- Needed: 50,000 a year, for indoor toys.
- Job: the top of a walking toy's right foot. It hides the drive and holds it down on the sole.
- Datum: floor under the ankle; x forward, y left, z up.
- Drive housing: x −31.8 to 42.3, 18.4 mm wide, top at z 27.7. Its tower, x −18 to 6, rises to the ankle, with 0.9 mm leads beside it at y −10.8.
- Wheels: 26 mm across, at x 33, z 13, up to 17 mm from the middle.
- Leg: 27.4 mm ankle discs at z 35.5, from 14.6 mm outward on both sides. Its hem swings down to z 31 at x 22.
- Sole: z 2.3 to 4, with screws from below at x −8 and 13, y ±17.6, and seats at z 6.6.
- Claws: 7.8 mm wide at y −12, 0 and 12, leaving forward of x 48; tops at z 21, 20.6 and 29.3.
- Load: 67 N upward at a claw.

The leg decides the top. Between x −14 and 22.5 the roof dips to about 30.2 mm, so the hem swings past at 31 mm. Round pockets in both flanks clear the rims of the ankle discs by 0.5 mm.

The cover is injection-moulded ABS with 2 mm walls, open at the bottom. Its flanks lean inward, so it leaves the mould. The slot for the tower is about 24.5 mm wide, against 18.4 for the housing, because the leads pass beside it.

Two cross ribs end at z 27.7 and hold the housing down. Four 4.6 mm bosses reach down to z 6.6 and take the sole's screws. A claw pulled with 67 N loads these four.

The claw openings are 8.4 mm wide at the bottom, against 7.8 for the claws. The raised claw's opening is bevelled in its upper corners, or it would cut into the toe's sloping shoulder. A stud under the heel spur ends 1.5 mm above the floor and touches first if the foot tips back.

The model, in build123d:

```python
"""Right foot cover."""

import math
from functools import cache
from build123d import *

RIGHT = 1
WALL = 2.0
DRAFT = 1.0
RIB, RIB_DRAFT = 1.3, 0.6
ANKLE_HEIGHT = 35.5
PILOT_D = 1.8
BOSS_D = 4.6
LEAD_IN = 0.4


def tan(degrees):
    return math.tan(math.radians(degrees))


def oblong(x0, y0, x1, y1):
    return [(x0, y0), (x1, y0), (x1, y1), (x0, y1)]


def inset(points, by):
    """A polygon with its edges moved inward: by one distance, or by one for each edge."""
    corners = [Vector(p[0], p[1]) for p in points]
    edges = list(zip(corners, corners[1:] + corners[:1]))
    turn = math.copysign(1, sum(a.cross(b).Z for a, b in edges))
    normals = [Vector(a.Y - b.Y, b.X - a.X).normalized() * turn for a, b in edges]
    by = by if isinstance(by, list) else [by] * len(edges)
    moved = []
    for k, corner in enumerate(corners):
        m, n = normals[k - 1], normals[k]
        c = m.dot(n)
        step = n * by[k] if c > 0.99999 else (m * (by[k - 1] - c * by[k]) + n * (by[k] - c * by[k - 1])) / (1 - c * c)
        moved.append((corner.X + step.X, corner.Y + step.Y))
    return moved


def prism(points, z0, z1, draft=DRAFT):
    """The outline at z0, drawn to z1; it narrows on the way by the draft, or widens if that is negative."""
    ends = ((points, z0), (inset(points, abs(z1 - z0) * tan(draft)), z1))
    return Solid.make_loft([Wire.make_polygon([(x, y, z) for x, y in outline]) for outline, z in ends], ruled=True)


def peg(at, d, z0, z1, draft=DRAFT):
    """A round prism."""
    base = Plane((at[0], at[1], z0), x_dir=(0.6, 0.8, 0), z_dir=(0, 0, z1 - z0))
    if not draft:
        return Solid.make_cylinder(d / 2, abs(z1 - z0), base)
    return Solid.make_cone(d / 2, d / 2 - abs(z1 - z0) * tan(draft), abs(z1 - z0), base)


def chamfered(at, d, z0, z1, lead, draft=0):
    """A peg whose end at z0 flares by lead, as the mouth of a hole, or is pointed if that is negative."""
    base, long, r = Plane((at[0], at[1], z0), x_dir=(0.6, 0.8, 0), z_dir=(0, 0, z1 - z0)), abs(z1 - z0), d / 2
    profile = [(0, 0), (r + lead, 0), (r - abs(lead) * tan(draft), abs(lead)), (r - long * tan(draft), long), (0, long)]
    return Solid.revolve(Face(Wire.make_polygon([base.from_local_coords((x, 0, h)) for x, h in profile])), 360, Axis(base.origin, base.z_dir))


def rib(points, z0=0, z1=40):
    """A rib whose edge has this outline at z0; it thickens toward the wall."""
    return prism(points, z0, z1, -RIB_DRAFT)


def across(shape):
    """Stands a shape that is drawn in side view on the floor."""
    return Rot(90, 0, 0) * shape


def facets(*corners):
    """A cross-section of flat facets."""
    corners = [(0, 0), *corners, (1, 0)]
    return tuple([a, b] for a, b in zip(corners, corners[1:]))


def lofted(sections, smooth):
    """Faces through a row of sections: ruled from one to the next, but smooth over the spans (first, last)."""
    faces, k = [], 0
    while k < len(sections) - 1:
        last = dict(smooth).get(k, k + 1)
        faces += Shell.make_loft([Wire(edges) for edges in sections[k:last + 1]], ruled=last == k + 1).faces()
        k = last
    return faces


def hull(frames, form, smooth=(), wall=0.0, open_ends=(None, None)):
    """A half body through cross-frames (x0, y0, x1, y1, height, lean, form); lean and form may be left off.

    Each frame stands on the line from (x0, y0) to (x1, y1). The form gives its curves, as poles (share of
    that line, share of the height). With a wall it is the room inside, which runs past an end by open_ends.
    """
    count = len(frames)
    tops, bottoms, heights = [f[:2] for f in frames], [f[2:4] for f in frames], [f[4] for f in frames]
    middles = [(Vector(*a) + Vector(*b)) / 2 for a, b in zip(tops, bottoms)]
    if wall:
        first, last = (wall if past is None else -past for past in open_ends)
        outline = inset(tops + bottoms[::-1], [wall] * (count - 1) + [last] + [wall] * (count - 1) + [first])
        tops, bottoms = outline[:count], outline[:count - 1:-1]
        run = [sum((b - a).length for a, b in zip(middles[:k], middles[1:k + 1])) for k in range(count)]
        ridge = inset([*zip(run, heights), (run[-1], -1), (0, -1)], [wall] * (count - 1) + [last, 0, first])
        heights = [h for _, h in ridge[:count]]
    sections = []
    for k, frame in enumerate(frames):
        a, b = Vector(*tops[k]), Vector(*bottoms[k])
        ahead = Vector(a.Y - b.Y, b.X - a.X).normalized()
        ahead *= math.copysign(1, ahead.dot(middles[min(k + 1, count - 1)] - middles[max(k - 1, 0)]))
        lean = frame[5] if len(frame) > 5 and frame[5] is not None else {0: 1.5, count - 1: -1.5}.get(k, 0)
        up = (Vector(0, 0, 1) + ahead * tan(lean)) * heights[k]
        runs = [[a + (b - a) * f + up * g for f, g in poles] for poles in (frame[6] if len(frame) > 6 else form)]
        sections.append([Edge.make_line(*r) if len(r) == 2 else Edge.make_bezier(*r) for r in runs])
    faces = lofted(sections, smooth)
    sills = [Edge.make_line(s[-1] @ 1, s[0] @ 0) for s in (sections[0], sections[-1])]
    rim = [e for face in faces for e in face.edges() if all(abs((e @ t).Z) < 1e-4 for t in (0, 0.5, 1))]
    caps = [Face(Wire([*sections[0], sills[0]])), Face(Wire([*sections[-1], sills[1]])), Face(Wire(rim + sills))]
    return Solid(Shell(faces + caps))


def solids(shapes):
    return [s for shape in shapes if shape is not None for s in shape.solids()]


def fused(*shapes):
    first, *rest = solids(shapes)
    return Compound(solids([first.fuse(*rest)])) if rest else first


def within(skin, *shapes):
    """What lies of these shapes inside the skin."""
    return solids(shape & skin for shape in shapes)


def join(*shapes):
    add(solids(shapes), clean=False)


def remove(*shapes):
    add(solids(shapes), mode=Mode.SUBTRACT, clean=False)


ANKLE_DISC_D = 27.4
DISC_FOOT = 14.6
SKIRT = 2.3
FOOT_ROWS = (  # x, half width at the skirt, shoulder's half width and height, top's half width and height, lean
    (-37.5, 15, 13, 28.5, 8.5, 33.7, 10.5), (-28, 21.5, 18.5, 27, 10, 36, 5), (-21, 26, 22.6, 25.5, 13, 32, 4), (-14, 26, 23.1, 22, 14, 30.3, 0),
    (12, 26, 23.2, 21, 14, 30.2, 0), (18, 26, 22.8, 24, 14, 30.2, 0), (22.5, 26, 22.2, 28, 14, 30.2, 0), (26, 26, 22.4, 26.3, 13, 32.7, 0),
    (33, 26, 22.9, 23.2, 13, 31.3, 0), (43.5, 26, 23, 22.6, 13, 30.3, -9), (57.5, 19, 17.5, 26, 15, 31.5, -13))
SPUR_ROWS = ((-54.5, 4, 3.5, 8.5, 1.5, 11, 3), (-49, 5.5, 4.7, 16, 2, 20.3, 0), (-43, 6.3, 5.3, 19, 2.2, 24.8, 0),
             (-42.3, 7.8, 6.7, 17.5, 2.6, 25.6, 0), (-38.5, 8.1, 6.9, 19, 2.7, 27, 0),
             (-37.8, 9.6, 8.2, 16.5, 3, 27.7, 3), (-29, 10, 8.5, 24, 3.2, 30.5, -1.5))
SPUR_RISE, STUD_AT = 5, (-47, 0)
FOOT_RECESS = ((-13.2, 7), (-13.7, 21.5), (41.3, 20), (40.8, 6.5))
TOWER_SLOT = oblong(-18.3, -12.2, 6.6, 12.2)
FOOT_SCREWS = tuple((x, y) for x in (-8, 13) for y in (-17.6, 17.6))
SOLE_BOSS = 6.6
CLAW_PITCH = 12
CLAW_HALF = 3.9
CLAW_BEVEL = (2.3, 4)  # width and height, in the upper corners of the raised claw's opening
CLAW_ROWS = (  # outer, middle and raised inner claw: x, underside, top, share of the width
    ((49, 4, 21, 1), (54, 4, 19.6, 1), (60, 3.3, 16.2, 0.97), (66, 1.5, 11.5, 0.8), (70.5, 0.8, 6.5, 0.55), (73.3, 1, 2.6, 0.25)),
    ((49, 4, 20, 1), (54, 6, 20.6, 1), (60, 8, 20, 1), (68, 6.5, 16, 0.85), (75.5, 2.2, 9.5, 0.55), (81, 2.6, 4.2, 0.25)),
    ((49, 18, 28.3, 1), (54, 18, 29.2, 1), (60, 19, 29.3, 0.97), (66, 18.3, 27.5, 0.8), (71, 17.8, 24.6, 0.55), (76, 19.8, 21.4, 0.25)))


def ridge(rows, wall, past=None):
    frames = []
    for x, w0, w1, h1, w2, h2, lean in rows:
        f1, f2, g = (w0 - w1) / w0 / 2, (w0 - w2) / w0 / 2, (h1 - SKIRT) / (h2 - SKIRT)
        frames.append((x, w0, x, -w0, h2 - SKIRT, lean, facets((f1, g), (f2, 1), (1 - f2, 1), (1 - f1, g))))
    return Pos(0, 0, SKIRT) * hull(frames, None, wall=wall, open_ends=(None, past))


@cache
def foot_skin(wall=0.0):
    body = ridge(FOOT_ROWS, wall)
    spur = ridge([SPUR_ROWS[k] for k in (0, 1, 2, 6)] if wall else SPUR_ROWS, wall * 0.85, 2)
    r = ANKLE_DISC_D / 2 + 0.5 + wall
    pocket = across(peg((0, ANKLE_HEIGHT), 2 * r, 10, 30, 0))
    pocket &= prism(oblong(-25, -40, 25, 0.2 + wall - DISC_FOOT), 15, 55, -RIB_DRAFT)
    return fused(body, spur).cut(pocket, pocket.mirror(Plane.XZ))


def claw_lane(side, k):
    return side * CLAW_PITCH * (k - 1)


def spur_rise():
    return prism(oblong(-58, -9, -42.7, 9), SKIRT, SPUR_RISE)


def foot_notches(side):
    """Openings for the claws. The raised claw's is bevelled like its back, and so stays under the toe's shoulder."""
    *low, raised = [prism(oblong(48, claw_lane(side, k) - CLAW_HALF - 0.3, 60, claw_lane(side, k) + CLAW_HALF + 0.3), SKIRT,
                          max(rows[0][2], rows[1][2]) + 0.3, RIB_DRAFT) for k, rows in enumerate(CLAW_ROWS)]
    roof = raised.faces().sort_by(Axis.Z)[-1]
    return [*low, raised.chamfer(*CLAW_BEVEL, roof.edges().filter_by(Axis.X), roof)]


@cache
def foot_shell():
    middle, room = foot_skin(WALL / 2), foot_skin(WALL)
    flank = Pos(0, -26 + 0.03, SKIRT) * Rot(-4, 0, 0) * Rot(0, 0, -0.25) * Pos(0, 1.2, -SKIRT) * across(prism(FOOT_RECESS, 0, 6, -15))
    with BuildPart() as piece:
        join(foot_skin())
        remove(flank, flank.mirror(Plane.XZ))
        remove(room)
        remove(prism(TOWER_SLOT, 25, 40, -DRAFT), spur_rise())
        join(*within(middle, *(chamfered(at, BOSS_D, SOLE_BOSS, 30, -LEAD_IN, -RIB_DRAFT) for at in FOOT_SCREWS)))
        remove(*within(room, *(peg(at, PILOT_D, SOLE_BOSS, SOLE_BOSS + 10, RIB_DRAFT) for at in FOOT_SCREWS)))
        # stud under the spur, and ribs that hold the gearbox down
        join(peg(STUD_AT, 3, 1.5, 8, -DRAFT), *within(middle, peg(STUD_AT, 3.2, 7, 30, -DRAFT),
                                                      *(rib(oblong(x, -8, x + RIB, 8), CASE_TOP) for x in (-24, 26))))
    return piece.part


@cache
def make_foot(side):
    with BuildPart() as piece:
        join(foot_shell())
        remove(*foot_notches(side))
    return piece.part


CASE_TOP = 27.7

result = make_foot(RIGHT)
```
